- Carries a small robot head, about 0.3 kg, which nods 60 degrees down and 30 degrees up.
- Datum: the pan axis, at the flat top of the torso, which is 56 by 58 mm.
- The tilt axis runs across, 58 mm up and 6 mm ahead. The servo sits inside the head; its horn faces left, 20 mm from the middle.
- Horn: 20 mm across, four M2 threads on a 16 mm circle, and a centre boss of 8 mm.
- Servo case: 17 mm to each side of the middle; it turns with the head.
- Head, when level: it reaches 55 mm ahead of and behind the tilt axis, and its chin is 18 mm below it. The chin's opening is 56 mm wide, from 51.5 mm ahead of the axis to 53 mm behind it.
- Torso: two pilot holes for 2.9 mm tapping screws, 17 mm to the right, 4 mm ahead and 9 mm behind.
- A lead with a plug of up to 12 mm comes up 2 mm right of and 2 mm behind the axis, through a 22.6 mm opening in the torso's top round the axis.
- The servo stalls at 4 N m.
- Need: 1 a year.

The servo drives from one side only, so one upright is enough, and a single bend makes the part. I cut it from 3 mm 5052 sheet.

The foot is 46 mm wide and 26 mm deep, and reaches under the servo to the two screws on the right. The upright stands on the left with its inner face on the horn. It leans forward to the tilt axis and ends in rounded corners inside the head.

If the head is blocked, the servo's 4 N m bends the upright in its own plane. At the foot it is 26 mm wide: 4,000 / (3 × 26² / 6) gives 12 MPa, which is harmless. The foot has more to bear, because its screws are on the right and the same 4 N m twists it on the way there. Beside the 12 mm hole two strips of 7 mm are left, 19 mm apart, so each takes 4,000 / 19 = 211 N. Over the hole's length that bends them with 211 × 6 / (7 × 3² / 6) = 120 MPa. The sheet yields from about 160 MPa, so the foot holds, but it is the weakest section. An 8.2 mm hole fits over the horn's boss and centres it, with four 2.2 mm holes round it. A 12 mm hole in the foot passes the plug and then takes a slit grommet, because the head's lead flexes there.

CAD program (build123d, mm):

```python
"""Neck bracket, drawn in the robot's axes: -y is ahead, +x is left, and the brief's datum lies at (0, -299, 1234).

The head is drawn nodding 41 degrees down, which turns the horn's screw holes.
"""

import math
from build123d import *

UP = (0, 0, 1)
LEFT = (1, 0, 0)
AFT = (0, 1, 0)
CUT, KEEP = Mode.SUBTRACT, Mode.INTERSECT


def seats(way, points, along=None):
    """Places for screw heads or holes, z pointing out of the work; along: their x direction."""
    return [Location(Plane(p, x_dir=along, z_dir=way)) for p in points]


def circle_of(d, count, z, start=45):
    return [(d / 2 * math.cos(a), d / 2 * math.sin(a), z) for a in (math.radians(start + 360 * k / count) for k in range(count))]


def within(frame, places):
    return [frame * at for at in places]


PLATE = 3
COVER = 5
CLEAR = {2: 2.2, 2.5: 2.9, 3: 3.4, 4: 4.5, 5: 5.5, 6: 6.6, 10: 10.5}
SLIT_HOLE = 12
SMALL_H = 34
SMALL_HORN = 3
SMALL_PCD = 16
HUB_BORE = 8
PAN_Y = -299
TORSO_TOP = 1234
NECK_VIA = (-2, PAN_Y + 2)
NECK_SCREWS = seats(UP, [(-17, PAN_Y + v, TORSO_TOP + PLATE) for v in (-4, 9)])
TILT_Y = -305
TILT_Z = 1292
HEAD_ANGLE = 41
HEAD = Pos(0, TILT_Y, TILT_Z) * Rot(HEAD_ANGLE, 0, 0)
NECK_HORN_SCREWS = seats(LEFT, [(SMALL_H / 2 + SMALL_HORN + PLATE, u, v) for u, v, _ in circle_of(SMALL_PCD, 4, 0)])


def across(axis, at):
    """The sketch plane square to an axis: (y, z) for x, (x, z) for y, (x, y) for z."""
    return {"x": Plane.YZ.offset(at), "y": Plane.XZ.offset(-at), "z": Plane.XY.offset(at)}[axis]


def outline(points, plane=Plane.XY):
    """A sketch through corners (u, v) or (u, v, radius)."""
    with BuildSketch(plane) as sketch:
        Polygon(*[p[:2] for p in points], align=None)
        for u, v, radius in (p for p in points if len(p) > 2):
            fillet(sketch.vertices().sort_by_distance((u, v, 0))[0], radius)
    return sketch.sketch


def prism(points, axis, start, end, mode=Mode.ADD):
    """Extrudes an outline along an axis."""
    return extrude(outline(points, across(axis, min(start, end))), abs(end - start), dir={"x": LEFT, "y": AFT, "z": UP}[axis], mode=mode)


def rounds(places, d, start, end, mode=Mode.ADD):
    """Cylinders on the z axes of places."""
    with Locations(*[at * Pos(0, 0, (start + end) / 2) for at in places]):
        Cylinder(d / 2, abs(end - start), mode=mode)


def holes(places, d, depth, above=0):
    rounds(places, d, above, -depth, CUT)


def bend_radius(t):
    return {PLATE: 4, COVER: 6.5}.get(t, t)


def folded(path, t):
    """Section of a sheet that lies to the left of a path."""
    r = bend_radius(t)
    ways = [(Vector(*b) - Vector(*a)).normalized() for a, b in zip(path, path[1:])]
    near, far = [], []
    for p, a, b in zip(path, [ways[0], *ways], [*ways, ways[-1]]):
        shift = Vector(-a.Y - b.Y, a.X + b.X) * (t / (1 + a.dot(b)))
        turn = a.cross(b).Z
        radii = ((), ()) if abs(turn) < 1e-6 else ((r + t,), (r,)) if turn > 0 else ((r,), (r + t,))
        near.append((*p, *radii[0]))
        far.append((p[0] + shift.X, p[1] + shift.Y, *radii[1]))
    return near + far[::-1]


def at_height(points, z, way=UP):
    return seats(way, [(p[0], p[1], z) for p in points])


out, near, far = SMALL_H / 2 + SMALL_HORN + PLATE, PAN_Y - 11, PAN_Y + 15
with BuildPart() as neck:
    prism(folded([(-out, TORSO_TOP), (out, TORSO_TOP), (out, TILT_Z + 14)], PLATE), "y", TILT_Y - 14, far)
    prism([(near, TORSO_TOP), (far, TORSO_TOP), (far, TORSO_TOP + 18), (TILT_Y + 14, TILT_Z + 14, 13), (TILT_Y - 14, TILT_Z + 14, 13), (TILT_Y - 14, TILT_Z - 20), (near, TORSO_TOP + 18)], "x", -out, out, KEEP)
    holes(NECK_SCREWS, CLEAR[3], PLATE)
    holes(within(HEAD, NECK_HORN_SCREWS), CLEAR[2], PLATE)
    holes(seats(LEFT, [(out, TILT_Y, TILT_Z)]), HUB_BORE + 0.2, PLATE)
    holes(at_height([NECK_VIA], TORSO_TOP + PLATE), SLIT_HOLE, PLATE)

result = neck.part
```
